Design the removable nose of a drone that flies at 150 km/h. It covers the battery plug and holds the camera and the 2.4 GHz and satellite receivers, which must work through it. Heights count from its seam, on the axis.

- Body below: 67 mm square, 2 mm wall, with a 7 mm lip inside. M3 threads face outward at x = ±30.1, y = ±22.7, height 5.7. The lip is cut away from x = −11 to 16 on the −y side and from −11 to 11 on the +y side. For the plug and the 8 mm wide lugs that carry the threads, it is also cut away from y = −26.9 to 26.9 on the +x side, and from 18.5 to 26.9 either side of the middle on the −x side. The nose must go on one way only.
- Battery plug: 10.3 x 21.6 mm, centred at x = 26.1, up to 24 mm high; its leads loop up to about 44 mm.
- Equipment cradle: a 42 mm disc, 48 mm across the two ears that take its screws, with its upper face at 47 and M3 screws from below at x = ±20.
- Camera: 8 mm lens barrel, looking 55° off the axis toward −y, meeting the skin at y = −13, height 76.
- Connector half: x = −27, seat at 8.5, screws at y = ±10.3.

The whole craft leaves 130 mm for the nose. We need 300 a year.

Radio has to pass, which rules out metal and carbon. ASA passes it and stands the sun. The nose is a filament print made tip up, so the layers run round it. Supports stand only inside, under the bosses, and come out through the open end.

It goes from the 67 mm square to a rounded point in 90 mm, with a wall of about 2 mm. The lens sits in a 10 mm recess.

Four M3 screws hold it. Their heads sink 1.5 mm into the skin, so the wall is thickened by 1.2 mm behind each, which leaves 1.7 mm under the head. A 2 mm rib at x = 14.7 drops into the gap in the lip; turned round, it meets the lip and the nose won't seat.

Bosses with brass inserts take the cradle screws, and two smaller ones with 1.7 mm pilot holes take the connector. A pocket leaves room for the battery plug; at its top it thins the wall to 1.1 mm.

The model, in FreeCAD:

```python
"""Nose."""

import FreeCAD as App
import Part
from FreeCAD import Vector

NOSE_Z = 247
BODY = 67
BODY_R = 6
WALL = 2
LAP_T = 1.2
LAP_PLAY = 0.25
SEAM = 0.3  # bevel on each side of a seam
INSIDE = BODY / 2 - WALL
M3_CLEAR = 3.4
INSERT_D = 4
INSERT_HOLE = 7
BOSS_D, BOSS_L = 8, 10
NOSE_SCREW_Y, NOSE_SCREW_Z = 22.7, 5.7
NOSE_SCREW_SINK, NOSE_SCREW_SINK_D = 1.5, 6.2
NOSE_PAD = 1.2
NOSE_LUG_W = 8
KEY_X, KEY_W = 14.7, 2  # a rib in the nose, on the lens side only, so that it goes on one way round
NOSE_ROWS = [(10.5, BODY / 2, BODY_R), (17, 33.2, 12), (28, 32.2, 18.8), (38, 30.3, 21.7), (48, 27.3, 22.3), (59, 23, 20.4),
             (69, 17.6, 16.3), (79, 10.8, 10.2), (85, 6, 5.7), (88.5, 2.8, 2.6), (90, 0.8, 0.7)]
NOSE_ROOM_ROWS = [(10.5, INSIDE, BODY_R - WALL), (17, INSIDE, 10.3), (28, 30.2, 17), (38, 28.2, 19.7), (48, 25.2, 20.2), (59, 20.8, 18.2),
                  (69, 15.2, 13.9), (79, 8.3, 7.7), (85, 3.3, 3)]
LENS_Y, LENS_Z, LENS_TILT = -13, 76, 55  # where the lens meets the skin, and its angle from the axis
LENS_RECESS_D = 10
LENS_RECESS = 1.1
LENS_D = 8
RAIL_SHORT = 1
XT90 = (10.3, 21.6)  # the standard battery plug; its pins are 11 apart
XT90_PLUG_L = 16
XT90_PROUD = 8  # with the nose off, the whole plug stands clear above the lip, between the lugs
XT90_X = INSIDE - LAP_PLAY - XT90[0] / 2
LINK_X = -27
LINK_BODY = (5.2, 15.6, 4)
LINK_GAP = 1.5
LINK_BOLT = 10.3
LINK_BOSS_W = 4.6
LINK_PILOT = 1.7
LINK_PILOT_L = 6
LINK_Z = NOSE_Z - RAIL_SHORT
LINK_TOP = LINK_Z + 2 * LINK_BODY[2] + LINK_GAP
CRADLE_Z = 45
CRADLE_T = 2
CRADLE_BOLT = 20


def corners(x, y):
    return [(x, y), (-x, y), (-x, -y), (x, -y)]


def lens_plane():
    """On the skin of the nose, its z along the line of sight."""
    return App.Placement(Vector(0, LENS_Y, LENS_Z), App.Rotation(Vector(1, 0, 0), LENS_TILT))


def rounded_square(half, radius, z=0):
    """The outline of a square with round corners, centred on the axis."""
    flat = half - radius
    side = Part.LineSegment(Vector(half, -flat, z), Vector(half, flat, z)).toShape()
    corner = Part.makeCircle(radius, Vector(flat, flat, z), Vector(0, 0, 1), 0, 90)
    edges = []
    for angle in (0, 90, 180, 270):
        edges += [edge.rotated(Vector(0, 0, 0), Vector(0, 0, 1), angle) for edge in (side, corner)]
    return Part.Wire(edges)


def block(width, depth, height, x, y):
    """A box standing on z = 0, centred on x, y."""
    return Part.makeBox(width, depth, height, Vector(x - width / 2, y - depth / 2, 0))


def hull(rows, wall=0):
    """A smooth body through rounded squares, or the room inside it."""
    outlines = [rounded_square(half - wall, radius - wall, z) for z, half, radius in rows]
    return Part.makeLoft(outlines, True, False, False, 8)


def square_tube(length, seams):
    """A length of the fuselage; seams: 0 for its aft end, -1 for its front end."""
    outer = Part.Face(rounded_square(BODY / 2, BODY_R)).extrude(Vector(0, 0, length))
    inner = Part.Face(rounded_square(INSIDE, BODY_R - WALL)).extrude(Vector(0, 0, length))
    ends = [length if seam else 0 for seam in seams]
    edges = [e for e in outer.Edges if any(abs(e.CenterOfMass.z - z) < 1e-4 for z in ends)]
    if edges:
        outer = outer.makeChamfer(SEAM, edges)
    return outer.cut(inner)


skin = hull(NOSE_ROWS)
bosses = [Part.makeCylinder(BOSS_D / 2, 3 * BOSS_L, Vector(x, 0, CRADLE_Z + CRADLE_T))
          for x in (CRADLE_BOLT, -CRADLE_BOLT)]  # for the cradle
room = hull(NOSE_ROOM_ROWS).cut(bosses)

nose = skin.cut(room)
nose = nose.fuse(square_tube(NOSE_ROWS[0][0], seams=[0]))
nose = nose.fuse([block(NOSE_PAD, NOSE_LUG_W, NOSE_ROWS[0][0], x, y)
                  for x, y in corners(INSIDE - NOSE_PAD / 2, NOSE_SCREW_Y)])
for side in (1, -1):
    for y in (NOSE_SCREW_Y, -NOSE_SCREW_Y):
        start, inward = Vector(side * BODY / 2, y, NOSE_SCREW_Z), Vector(-side, 0, 0)
        nose = nose.cut(Part.makeCylinder(NOSE_SCREW_SINK_D / 2, NOSE_SCREW_SINK, start, inward))
        nose = nose.cut(Part.makeCylinder(M3_CLEAR / 2, WALL + NOSE_PAD, start, inward))

for radius, length in ((LENS_RECESS_D / 2, 2 * LENS_RECESS), (LENS_D / 2 + 0.3, 5 * WALL)):
    hole = Part.makeCylinder(radius, length, Vector(0, 0, -length / 2))
    nose = nose.cut(hole.transformed(lens_plane().toMatrix()))

for x in (CRADLE_BOLT, -CRADLE_BOLT):
    nose = nose.cut(Part.makeCylinder(INSERT_D / 2, INSERT_HOLE, Vector(x, 0, CRADLE_Z + CRADLE_T)))

nose = nose.fuse(block(KEY_W, 2 * (LAP_PLAY + LAP_T), NOSE_ROWS[0][0], KEY_X, -INSIDE))

# room for the battery plug
nose = nose.cut(block(XT90[0] + 2 * LAP_PLAY, XT90[1] + 4 * LAP_PLAY, XT90_PROUD + XT90_PLUG_L + 2 * LAP_PLAY, XT90_X, 0))

seat, reach = LINK_TOP - NOSE_Z, LINK_X + LINK_BOSS_W / 2  # bosses for the connector
for y in (LINK_BOLT, -LINK_BOLT):
    nose = nose.fuse(Part.makeBox(reach + INSIDE + 1, LINK_BOSS_W, LINK_PILOT_L + 1,
                                  Vector(-INSIDE - 1, y - LINK_BOSS_W / 2, seat)))
    nose = nose.cut(Part.makeCylinder(LINK_PILOT / 2, LINK_PILOT_L, Vector(LINK_X, y, seat)))

result = nose.removeSplitter()
Part.show(result)
```
